One phase of an alternator rectifier is joined here: two diodes, the stator's wires and a sensing wire. Datum: midway between the two diode leads, z 0 on the underside of the part's flat, z toward the rotor. Sizes in mm.

- Diode leads, 1.28 across, along z at (0, 11.5) and (0, −11.5), ending at z 5.8; resistance welded.
- Two stator wires, 2 across, side by side along z at x −12.3, centred on y −9. They are welded between z 6 and 11, with electrodes on both sides in x.
- Sensing wire soldered at (−6.4, 27), up to z 7.
- A plastic board from z −1.8 to 2.6 holds the part by a spine out to y ±3.3, a lower rail from y −13.1 to −14.8, and a finger, 5 wide about x −6.4, that runs up to y 29.
- 82 A rms from the stator. Heat moves the diode leads by 0.03 along z.
- 400,000 a year.

Four joints at different places, all reached from the rotor side, suit one strip of half-hard copper, 1 mm thick, stamped in a progressive die and tinned.

- The flat is 5 mm wide between the diodes. Each end turns up into a tab that touches the side of its lead.
- The free tongue beyond the board's spine is about 7 mm long. A movement of 0.03 mm bends it to 1.5 × 120,000 × 1 × 0.03 / 7² = 110 MPa.
- The stator's tab is 6 mm wide, for two wires side by side, at 82 / 6 = 14 A/mm². It reaches z 11.8, so both faces are open to the electrodes.
- A 3 mm leg leads to that tab. For 3.5 mm it carries 27 A/mm², but makes only about 0.2 W.
- The leg's end crosses the lower rail and turns down outside it, as an anchor.
- A 3 mm strip runs up to the sensing wire's tag.
- Bends have an inner radius of 0.8 mm.

The part in CadQuery (millimetres):

```python
"""Tap conductor. The underside of the flat lies at z 2.2 here, so all levels are 2.2 higher than from the brief's datum."""

import math

import cadquery as cq

LEAD_D = 1.28
LEAD_END = 8
DIODE_ROW = 11.5
STRIP_T, BEND_R = 1, 0.8
STRIP_W, LEG_W, LEG_OFFSET = 5, 3, 11
WELD_TAB_Y, WELD_TAB_W, WELD_TAB_TIP = -9, 6, 14  # 6 of its height are free for electrodes on both faces
FOOT_Y, FOOT_TIP = -16.8, -1  # anchors the leg in the board's rail
TAP_OFFSET, TAP_Y, TAP_TIP = 6.4, 27, 9.3  # solder tag for the regulator's lead, as thick as the strip
BOARD_PARTING = 2.2


def bar(x, low, high, width):
    return cq.Workplane("XY", origin=(x, (low + high) / 2, BOARD_PARTING)).rect(width, high - low).extrude(STRIP_T)


def conductor_plan(tap):
    """The flat part of a conductor, about the middle between its diodes, and its flanges: root, way, width and level of the tip."""
    bend, leg = BEND_R + STRIP_T, -LEG_OFFSET
    tongue, foot, top = DIODE_ROW - LEAD_D / 2 - bend, FOOT_Y + bend, TAP_Y - bend
    plan = (
        bar(0, -tongue, tongue, STRIP_W)
        .union(bar(leg / 2, -STRIP_W / 2, STRIP_W / 2, LEG_OFFSET))
        .union(bar(leg, foot, STRIP_W / 2, LEG_W))
    )
    if tap:
        plan = plan.union(bar(-TAP_OFFSET, 0, top, LEG_W))
    corners = cq.selectors.BoxSelector(
        (leg, -STRIP_W / 2 - 0.1, BOARD_PARTING),
        (0, STRIP_W / 2 + 0.1, BOARD_PARTING + STRIP_T),
    )
    plan = plan.edges("|Z").edges(corners).fillet(BEND_R)
    tabs = [((0, side * tongue), (0, side), STRIP_W, LEAD_END) for side in (1, -1)]
    weld_tab = [((leg - LEG_W / 2, WELD_TAB_Y), (-1, 0), WELD_TAB_W, WELD_TAB_TIP)]
    return plan, tabs + weld_tab + [((-TAP_OFFSET, top), (0, 1), LEG_W, TAP_TIP)] * tap + [((leg, foot), (0, -1), LEG_W, FOOT_TIP)]


tap = True

strip, flanges = conductor_plan(tap)
middle, r = BOARD_PARTING + STRIP_T / 2, BEND_R + STRIP_T / 2
outer = BEND_R + STRIP_T
c = math.sqrt(0.5)
for root, way, width, tip in flanges:
    side = 1 if tip > middle else -1
    flange = (
        cq.Workplane(cq.Plane(origin=(*root, middle), xDir=(*way, 0), normal=(way[1], -way[0], 0)))
        .moveTo(0, -side * STRIP_T / 2)
        .threePointArc((outer * c, side * (r - outer * c)), (outer, side * r))
        .lineTo(outer, tip - middle)
        .lineTo(BEND_R, tip - middle)
        .lineTo(BEND_R, side * r)
        .threePointArc((BEND_R * c, side * (r - BEND_R * c)), (0, side * STRIP_T / 2))
        .close()
        .extrude(width / 2, both=True)
    )
    strip = strip.union(flange)

result = strip
```
